A heated vial shaker moves in a circle of 2 mm radius at 720 rpm. This part turns the motor's rotation into that circle. Heights are from the top of the fixed base.

- Below: two 8 x 16 x 5 bearings in the base, from 0 to -10, on the motor's axis.
- Above: two of the same in the shaker, from 15 to 25, on an axis 2 mm away. Only their inner rings, 10.6 outside, may be touched.
- Drive: a flat tang on the motor shaft, 2.3 thick, reaching from below up to -7.3; 0.1 N m.
- The shaker weighs about 1 kg loaded, and its shaking force should be at least halved.
- An inductive switch with a 6 x 6 face, centred 19 from the motor's axis, lies at height 1.2 and needs steel passing 0.8 above it once per turn.
- A fixed 4 mm pin stands 36 from the axis.
- 150 a year.

One piece does three jobs: lower journal, crank pin and counterweight. I make it from free-cutting steel, because it needs density for the weight, must be seen by the switch, and is mostly lathe work: two journals turned on axes 2 apart, then the plate between them milled to shape.

Both journals are 7.97, to be bonded into the 8 mm bearings. Collars of 10.4, 2 high, bear on the inner rings alone. That leaves 11 mm of height for the plate, from 2 to 13, so its underside passes the switch at 0.8.

The plate fans out opposite the crank pin to a radius of 30, which clears the pin by 3.7. It gives about 1.2 kg mm against the shaker's 2, so roughly 5 N still rotates at 720 rpm instead of 11. Even a full half disc of that radius would reach only about 1.6 kg mm.

A 2.5 slot, 3 deep, takes the tang with play, so the motor passes torque and no side load.

The model, in CadQuery:

```python
"""Eccentric. About the motor's axis, with the top of the base at z = 533; the counterweight lies opposite the crank pin."""

import cadquery as cq

THROW = 2
AGITATOR_BASE_Z = (500, 533)
CARRIER_Z = (548, 560)
BEARING, JOURNAL, COLLAR_RING = (8, 16, 5), 7.97, 10.4  # 688: two carry the eccentric in the base, two the block on the crank pin
MAIN_SEAT = AGITATOR_BASE_Z[1] - 2 * BEARING[2]
TANG = (2.3, 3)
WEIGHT_Z = (AGITATOR_BASE_Z[1] + 2, CARRIER_Z[0] - 2)

r, length = JOURNAL / 2, 2 * BEARING[2]

# a corner's third number is its radius
corners = [(-9, -10, 8), (9, -10, 8), (9, 3, 6), (24, 10, 5), (20, 27, 12), (-20, 27, 12), (-24, 10, 5), (-9, 3, 6)]
eccentric = (
    cq.Workplane("XY", origin=(0, 0, WEIGHT_Z[0]))
    .polyline([(x, y) for x, y, _ in corners])
    .close()
    .extrude(WEIGHT_Z[1] - WEIGHT_Z[0])
)
for x, y, radius in corners:
    corner = cq.selectors.NearestToPointSelector((x, y, sum(WEIGHT_Z) / 2))
    eccentric = eccentric.edges(corner).fillet(radius)

journal = (
    cq.Workplane("XZ")
    .polyline([(0, -2), (COLLAR_RING / 2, -2), (COLLAR_RING / 2, 0), (r, 0), (r, length - 0.3), (r - 0.3, length), (0, length)])
    .close()
    .revolve(360, (0, 0), (0, 1))
)
crank_pin = journal.translate((0, -THROW, CARRIER_Z[0]))
main_journal = journal.rotate((0, 0, 0), (1, 0, 0), 180).translate((0, 0, AGITATOR_BASE_Z[1]))

slot = cq.Workplane("XY", origin=(0, 0, MAIN_SEAT)).box(TANG[0] + 0.2, 10, TANG[1], centered=(True, True, False))

result = eccentric.union(crank_pin).union(main_journal).cut(slot)
```
